We need a small gear that drives the rear wheel of a pool robot, running in open, chlorinated water with some sand and no grease. It meshes with an internal acetal gear of 72 teeth, module 1.5, 20°, whose spaces are cut 0.15 mm wider than nominal. The axles are 40.5 mm apart, and the wheel must turn at a quarter of the shaft's speed.

Zero is the point on the shaft where its flat begins; the large gear's teeth run from there to 8 mm outward. The shaft is 7.98 mm across with the flat 3 mm from its axis. It ends just short of 12 mm and has an M4 thread in its end for a screw with a 12 mm washer. The torque is 0.6 N m, 1.2 at peak, at 240 rpm. Two per robot make 40,000 a year.

A quarter of the speed against 72 teeth means 18 teeth, and 1.5 × (72 - 18) / 2 gives the required 40.5 mm. Acetal runs wet without grease and hardly swells. At this volume the teeth are moulded.

The rated load is 0.6 / 0.0135 = 44 N at the teeth. On a face of 8 mm that bends them with about 14 MPa, and twice that at peak. Each tooth is 0.15 mm thinner than nominal, which makes 0.3 mm of backlash with the large gear and gives sand and moulding tolerance some room.

The hub goes on to 12 mm, so that the washer clamps the gear and not the shaft's end. The flat in the bore carries the torque. The bore is 8.02 mm at its middle and opens slightly to both ends, because two core pins meet there. A ring groove between hub and teeth leaves walls of about 3 mm, which cool evenly and keep the teeth round.

The part in CadQuery (millimetres):

```python
"""Pinion. ."""

import math
import cadquery as cq

PIN_DRAFT = 0.6  # degrees, on the hub; the bore has 0.8
MODULE = 1.5
PINION_TEETH = 18
GEAR_FACE = 8
PINION_L = 12
BACKLASH = 0.3
SHAFT_D = 8
SHAFT_FLAT = 3


def slope(degrees):
    return math.tan(math.radians(degrees))


def polar(r, degrees):
    return r * math.cos(math.radians(degrees)), r * math.sin(math.radians(degrees))


def keyway(length):
    """The moulded bore for a flatted 8 mm shaft: it fits at its middle, and has draft to both ends."""
    r, flat = SHAFT_D / 2 + 0.01, SHAFT_FLAT + 0.01
    middle, top = length / 2, length + 1
    flare = (length / 2 + 1) * slope(0.8)
    bore = (
        cq.Workplane("XZ")
        .polyline([(0, -1), (r + flare, -1), (r, middle), (r + flare, top), (0, top)])
        .close()
        .revolve(360, (0, 0, 0), (0, 1, 0))
    )
    flatted = (
        cq.Workplane("XZ")
        .polyline([(-9, -1), (flat + flare, -1), (flat, middle), (flat + flare, top), (-9, top)])
        .close()
        .extrude(9, both=True)
    )
    return bore.intersect(flatted)


def involute(teeth, root, tip, backlash):
    """A spur gear's outline at 20 degrees, with a tooth toward +x."""
    pitch = MODULE * teeth / 2
    base = pitch * math.cos(math.radians(20))

    def inv(a):
        return math.tan(a) - a

    def half(r):
        angle = (math.pi * MODULE / 2 - backlash) / (2 * pitch)
        return math.degrees(angle + inv(math.radians(20)) - inv(math.acos(min(base / r, 1))))

    start, middle = max(root, base), (max(root, base) + tip) / 2
    step = 360 / teeth
    profile = cq.Workplane("XY").moveTo(*polar(start, -half(start)))
    for k in range(teeth):
        mid = k * step
        profile = (
            profile.threePointArc(polar(middle, mid - half(middle)), polar(tip, mid - half(tip)))
            .lineTo(*polar(tip, mid + half(tip)))
            .threePointArc(polar(middle, mid + half(middle)), polar(start, mid + half(start)))
        )
        if root < base:
            profile = profile.lineTo(*polar(root, mid + half(root) + 0.8)).lineTo(
                *polar(root, mid + step - half(root) - 0.8)
            )
        if k < teeth - 1:
            profile = profile.lineTo(*polar(start, mid + step - half(start)))
    return profile.close()


pitch = MODULE * PINION_TEETH / 2
gear = involute(PINION_TEETH, pitch - 1.25 * MODULE, pitch + MODULE, BACKLASH / 2).extrude(GEAR_FACE)
hub = (
    cq.Workplane("XY", origin=(0, 0, GEAR_FACE))
    .circle(13.6 / 2)
    .extrude(PINION_L - GEAR_FACE, taper=PIN_DRAFT)
)
recess = (
    cq.Workplane("XZ")
    .polyline([(6.9, 2.5), (8.6, 2.5), (8.7, GEAR_FACE + 1), (6.8, GEAR_FACE + 1)])
    .close()
    .revolve(360, (0, 0, 0), (0, 1, 0))
)

result = gear.union(hub).cut(recess).cut(keyway(PINION_L))
```
